- Carries the turning neck of a talking bust on top of a column; 20 a year.
- Datum: the neck's axis; y points to the rear.
- Column top: 40 x 20 mm, centred at y = 42, with M5 threads at x = ±10.
- A bearing housing stands on the plate. It has a 42 mm spigot 2 mm long, a 64 mm flange, and M4 threads at (±19.4, ±19.4), screwed from below.
- Four M3 standoffs, 5.5 mm across flats, hang underneath at (0, ±26) and (26, ±26). They carry a servo that should line up with the housing.
- Load: 100 N down, up to 60 mm ahead of the axis, and 6 N m about the axis.
- The torso, with the loudspeaker's backing ring in its chest, leaves room from y = -37 to 65.

The plate is a short cantilever from the column's front face at y = 32. Its weakest section behind the housing's hole runs through two standoff holes at y = 26, where the moment is 100 N x 86 mm = 8.6 N m. Less two 7 mm countersinks, a 5 mm plate 68 mm wide has a section modulus of 225 mm³, so the stress is 38 MPa, low for 5052 aluminium.

It is laser-cut flat. The screw holes are narrow for the thickness, so they are drilled in a jig that centres in the housing's hole. That leaves the spigot's play of 0.2 mm all round, which the servo's own wide screw holes take up: the neck's shaft centres the servo before its screws are tightened.

The central hole is 42.4 mm, an easy fit on the spigot. Two of the standoffs' screws lie under the housing's flange, so all four are countersunk to 7 mm. Their heads end just below the surface, and the cones centre the screws. Behind the housing the outline tapers to 44 mm at the column's rear face.

The model, in CadQuery:

```python
"""Neck plate."""

import math
import cadquery as cq

CLEAR = {2.2: 2.5, 2.5: 2.9, 3: 3.4, 3.5: 4.0, 4: 4.5, 5: 5.5}  # clearance holes
COLUMN_Y = 42
COLUMN_W = 40
COLUMN_T = 20
PLATE_T = 5
CORE_X = 10
HOUSING_PCD = 55
SPIGOT_D = 42
PLATE_HALF, PLATE_CORNER = 34, 8
PILLAR_X = (0, 26)
PILLAR_Y = 26
SINK_D = 7
SIDES = (1, -1)


def sin(degrees):
    return math.sin(math.radians(degrees))


def grid(dx, dy):
    return [(sx * dx / 2, sy * dy / 2) for sx in SIDES for sy in SIDES]


PILLARS = [(x, side * PILLAR_Y) for x in PILLAR_X for side in SIDES]
HOUSING_SCREWS = grid(*[HOUSING_PCD * sin(45)] * 2)

tab, back = COLUMN_W / 2 + 2, COLUMN_Y + COLUMN_T / 2

plate = (
    cq.Workplane("XY")
    .polyline([
        (-PLATE_HALF, -PLATE_HALF),
        (PLATE_HALF, -PLATE_HALF),
        (PLATE_HALF, PLATE_HALF),
        (tab, back),
        (-tab, back),
        (-PLATE_HALF, PLATE_HALF),
    ])
    .close()
    .extrude(PLATE_T)
    .edges("|Z")
    .fillet(PLATE_CORNER)
    .faces(">Z")
    .workplane(origin=(0, 0, 0))
    .hole(SPIGOT_D + 2 * 0.2)
    .pushPoints(HOUSING_SCREWS)
    .hole(CLEAR[4])
    .pushPoints([(-CORE_X, COLUMN_Y), (CORE_X, COLUMN_Y)])
    .hole(CLEAR[5])
    .pushPoints(PILLARS)
    .cskHole(CLEAR[3], SINK_D, 90)
)

result = plate
```
